Design the oil manifold of an underwater robot. It hangs under the 8 mm floor of a dry box: valves inside, hoses outside in water.

From the floor's centre: the window is 291 × 91 mm with 6.5 mm corners. M6 screws come down at 30, 90 and 153 mm each way along, 54 mm to either side, and at 153 mm on the centre line. The gasket squeezes to 2.4 mm. Below the floor 84 mm is free, and fitters tighten hoses from underneath.

Valves: four of ISO 4401-03 (two tracks, auger, lift; 45 mm wide) and one of size 05 (pump; 70 mm wide, P and A only). Supply, return, pump feed and pump return are M26 × 1.5; the eight other working lines are M16 × 1.5. Pressure is 160 bar, but up to 200 bar in the lift's two lines, which a counterbalance plate between valve and block locks. Total flow is 95 L/min, of which the auger takes up to 26. 60 a year.

A block of 6061-T6, 322 × 126 × 92 mm, is milled, and drilled from five sides. In steel it would weigh nearly three times as much. A 14 mm high pad passes gasket and floor and stands 3.6 mm proud, so the valves seat on one machined face.

The stations are 60 mm apart, which leaves 2.5 mm beside the wide pump valve. Two 18 mm galleries run lengthwise, 73 mm below that face; the full 95 L/min moves at 6.2 m/s.

All A and B ports open on the long sides in one row 40 mm down, the M16 pairs 44 mm apart, so each nut can be reached from below. That spreads A and B wider than the valve's own holes, so their ways lean 29 degrees. They are 6 mm and start on 6.5 mm spot faces, whose slanted mouths stay within the standard's 7.5 mm. The price is about 15 m/s at the auger's full flow.

The P and T ways of these four valves lean 15 degrees and keep to the same 7.5 mm limit: they are drilled 7.2 mm, which opens 7.44 mm. A 7.5 mm drill would open 7.75 mm.

The pump valve's two ways lean 15 and 12 degrees, and the limit of size 05 is 11.2 mm. They are drilled 10.8 mm, which opens 11.16 and 11.04 mm; an 11 mm drill would open 11.37 and 11.24 mm.

CAD program (build123d, mm):

```python
"""Manifold."""

import math
from build123d import *

SIDES = (1, -1)  # left, right
SMALL, LARGE = (16, 22, 17, 26, 18), (26, 32, 29, 40, 32)
STUDS = {16: 12, 20: 14, 26: 16}  # DIN 3852: the stud's length for each thread
MANIFOLD, MANIFOLD_PAD = (322, 126, 92), (290, 90, 14)  # the valves stand on the pad, which rises through the floor
MANIFOLD_SCREWS = [*[(i * x, j * 54) for i in SIDES for j in SIDES for x in (30, 90, 153)], *[(i * 153, 0) for i in SIDES]]
STATIONS = {"right track": (-120, 1), "pump": (-60, -1), "auger": (0, -1), "left track": (60, 1), "lift": (120, -1)}  # x, side of the ports
VALVE_SCREWS = [(15.5, -21.5), (16.25, 19), (-16.25, 19), (-15.5, -21.5)]  # ISO 4401-03
VALVE_P = 10.4
VALVE_T = -10.4
VALVE_AB = 8.75
DROP_D = 7.2  # leaning to the galleries, it opens 7.44 of the 7.5 that ISO 4401-03 allows
WORK_D, WORK_SPOT = 6, (6.5, 2.5)  # the leaning ways to A and B start on spot faces (diameter, depth), whose mouths lie within the 7.5 of ISO 4401-03
PUMP_VALVE_SCREWS = [(i * 23, j * 27) for i in SIDES for j in SIDES]  # ISO 4401-05
PUMP_VALVE_P = (-16.7, 0)
PUMP_VALVE_A = (-1.6, -10.3)
PUMP_DROP_D = 10.8  # leaning, it opens 11.16 at most of the 11.2 that ISO 4401-05 allows
GALLERY_DEPTH, GALLERY_Y, GALLERY_D, GALLERY_PLUG = 73, 19, 18, 20
PORT_DEPTH, PORT_X, PUMP_PORT_X = 40, 22, -10  # the working ports lie in one row, A left of its valve and B right, each open to a spanner from below
DOWN = (Align.CENTER, Align.CENTER, Align.MAX)


def at(point, z=(0, 0, 1), x=None):
    """A place, by its origin and the ways that its z and x point."""
    return Plane(origin=point, z_dir=z, x_dir=x).location


def manifold_ports():
    """Tapped mouths by name: (place, thread). The valves stand on z = 0; the pressure gallery lies aft of the return gallery."""
    length, width, _ = MANIFOLD
    ports = {"pump return": (at((STATIONS["right track"][0], -width / 2, -GALLERY_DEPTH), (0, -1, 0), (1, 0, 0)), LARGE[0])}
    for s, name in zip(SIDES, ("return", "supply")):
        ports[name] = (at((s * length / 2, -s * GALLERY_Y, -GALLERY_DEPTH), (s, 0, 0), (0, 1, 0)), LARGE[0])
        ports[name + " end plug"] = (at((s * length / 2, s * GALLERY_Y, -GALLERY_DEPTH), (s, 0, 0), (0, 0, 1)), GALLERY_PLUG)
    for name, (x, side) in STATIONS.items():
        offsets, size = ((PUMP_PORT_X,), LARGE) if name == "pump" else ((PORT_X, -PORT_X), SMALL)
        for letter, offset in zip("AB", offsets):
            ports[f"{name} {letter}"] = (at((x + offset, side * width / 2, -PORT_DEPTH), (0, side, 0), (1, 0, 0)), size[0])
    return ports


def manifold_passages():
    """Drilled oil ways: (mouth, diameter, depth)."""
    (length, width, _), ports, lean = MANIFOLD, manifold_ports(), math.degrees(math.atan2(GALLERY_Y, GALLERY_DEPTH))
    ways = [(at((s * length / 2, t * GALLERY_Y, -GALLERY_DEPTH), (s, 0, 0)), GALLERY_D, length / 2 + 2) for s in SIDES for t in SIDES]
    ways.append((ports["pump return"][0], GALLERY_D, width / 2 - GALLERY_Y + 2))
    for name, (x, side) in STATIONS.items():
        if name == "pump":
            d, work_d, drops, works = PUMP_DROP_D, PUMP_DROP_D, [(PUMP_VALVE_P[0], lean)], [PUMP_VALVE_A]
        else:
            d, work_d, drops, works = DROP_D, WORK_D, [(VALVE_P, lean), (VALVE_T, -lean)], [(0, -VALVE_AB), (0, VALVE_AB)]
        ways += [(Pos(x + offset, 0, 0) * Rot(angle, 0, 0), d, GALLERY_DEPTH - 1) for offset, angle in drops]
        for letter, (offset, y) in zip("AB", works):
            port = ports[f"{name} {letter}"][0]
            rise = Vector(x + offset - port.position.X, 0, PORT_DEPTH)
            ways += [(at((x + offset, y, 0), rise), work_d, round(rise.length + 0.5, 1)), (port, d, width / 2 - side * y + d / 2 + 1.5)]
    return ways


THREAD_SPARE, VALVE_THREAD_L, SHOULDER_THREAD_L = 5, {5: 13, 6: 16}, 14

length, width, height = MANIFOLD
with BuildPart() as block:
    with BuildSketch():
        RectangleRounded(*MANIFOLD_PAD[:2], 6)
    extrude(amount=-MANIFOLD_PAD[2])
    with Locations((0, 0, -MANIFOLD_PAD[2])):
        Box(length, width, height - MANIFOLD_PAD[2], align=DOWN)
        with Locations(MANIFOLD_SCREWS):
            Hole(3, SHOULDER_THREAD_L)
    for mouth, d, depth in manifold_passages():
        with Locations(mouth):
            Hole(d / 2, depth)
    with Locations([mouth for mouth, d, _ in manifold_passages() if d == WORK_D]):
        Hole(WORK_SPOT[0] / 2, WORK_SPOT[1])
    for mouth, thread in manifold_ports().values():
        with Locations(mouth):
            Hole(thread / 2, STUDS[thread] + THREAD_SPARE)
    for name, (x, _) in STATIONS.items():
        d, screws = (6, PUMP_VALVE_SCREWS) if name == "pump" else (5, VALVE_SCREWS)
        with Locations((x, 0)), Locations(screws):
            Hole(d / 2, VALVE_THREAD_L[d])

result = block.part
```
